After each dose the analyzer's needle is rinsed: it goes down into the wash cup and spurts 500 µL of water from its tip. I want that water to clean at least 25 mm of the needle's outside. The part doing this must lift out for cleaning.

The cup is 22 mm inside. Call the outer edge of its floor zero; the cup's rim is at +16, and used water should stay at least 5 mm below that. From its edge the floor falls at 20° to a central sump, 12 mm across, which reaches down to −27 and drains at its bottom through a 4.2 mm hole. The needle is 1.2 mm thick, comes down on the cup's axis and stops with its tip at −19. Water, wine and dilute reagents. One per machine, 300 a year.

To wash a long piece of needle with half a millilitre, the water must rise in a narrow space round it. So I make a slim blind tube, turned from clear acrylic rod and polished, so that dirt shows.

Its bore is 4 mm and 30 mm deep, from a rim at +9 to a floor at −21, 2 mm under the tip. That wets 28 mm of needle. The space round it holds about 360 µL, so the first stroke fills it and flushes some 140 µL over the rim. The tube then stays full of used water, and each later stroke pushes 500 µL over the rim, 1.4 times what the space holds: the used water first, then some of its own. A 1.4 mm chamfer leads the needle in.

The stem is 8 mm outside and leaves a 2 mm ring free in the sump. A disc, 21.8 mm across and 2 mm thick, rests on the floor's edge and centres the tube. Six 5.5 mm holes in it pass 143 mm², ten times the drain. The rim stays 7 mm below the cup's. Nothing is fixed, so it lifts straight out.

CAD program (build123d, mm):

```python
"""Wash well. Hangs in the cup by its sieve, and lifts out. What the probe spurts at its floor rises round 28 of the needle, and falls 7 from the rim and through the sieve"""

import math
from build123d import *

CUP_D = 26
CUP_WALL = 2
FOUNTAIN_D, FOUNTAIN_OUT, FOUNTAIN_H, FOUNTAIN_DEEP, FOUNTAIN_STEM, FOUNTAIN_LEAD = 4, 8, 9, 30, 23, 1.4
SIEVE_T, SIEVE_R, SIEVE_HOLE = 2, 7.3, 5.5
WORLD = Pos()


def spread(frames, places):
    """Each of the places in each of the frames."""
    return [frame * place for frame in (frames if isinstance(frames, list) else [frames]) for place in places]


CUT = Mode.SUBTRACT


def outline(points, grow=0.0):
    """A face with the corners (u, v, radius); `grow` moves the sides of a counter-clockwise one outward."""
    points, edges, ends = [(*p, 0)[:3] for p in points], [], []
    for before, (x, y, r), after in zip([points[-1], *points], points, [*points[1:], points[0]]):
        p = Vector(x, y)
        u, v = (p - Vector(before[:2])).normalized(), (Vector(after[:2]) - p).normalized()
        turn = math.atan2(u.cross(v).Z, u.dot(v))
        p += (Vector(u.Y, -u.X) + Vector(v.Y, -v.X)) * (grow / (1 + u.dot(v)))
        r = r and r + grow * math.copysign(1, turn)
        run = r * math.tan(abs(turn) / 2)
        ends.append((p - u * run, p + v * run))
        if r:
            edges.append(Edge.make_tangent_arc(p - u * run, u, p + v * run))
    edges += [Edge.make_line(a[1], b[0]) for a, b in zip(ends, [*ends[1:], ends[0]]) if (a[1] - b[0]).length > 1e-6]
    return Face(Wire(edges))


def rounds(places, d, z0, z1, mode=Mode.ADD):
    """Cylinders along the z axis of each place."""
    add(spread(places, [Solid.make_cylinder(d / 2, z1 - z0, Plane.XY.offset(z0))]), mode=mode)


def turned(profile, places=WORLD, mode=Mode.ADD):
    """A profile (radius, z) revolved about the z axis of each place."""
    add(spread(places, [Solid.revolve(Plane.XZ * outline(profile), 360, Axis.Z)]), mode=mode)


def seat(places, d, depth, lead=0.4):
    """Bores that go down from each place, with a lead-in chamfer."""
    turned([(0, 0), (d / 2 + lead, 0), (d / 2, -lead), (d / 2, -depth), (0, -depth)], places, CUT)


with BuildPart() as well:
    rounds(WORLD, CUP_D - 2 * CUP_WALL - 0.2, 0, SIEVE_T)
    with PolarLocations(SIEVE_R, 6):
        Hole(SIEVE_HOLE / 2)
    rounds(WORLD, FOUNTAIN_OUT, -FOUNTAIN_STEM, FOUNTAIN_H)
    seat(Pos(0, 0, FOUNTAIN_H), FOUNTAIN_D, FOUNTAIN_DEEP, FOUNTAIN_LEAD)

result = well.part
```
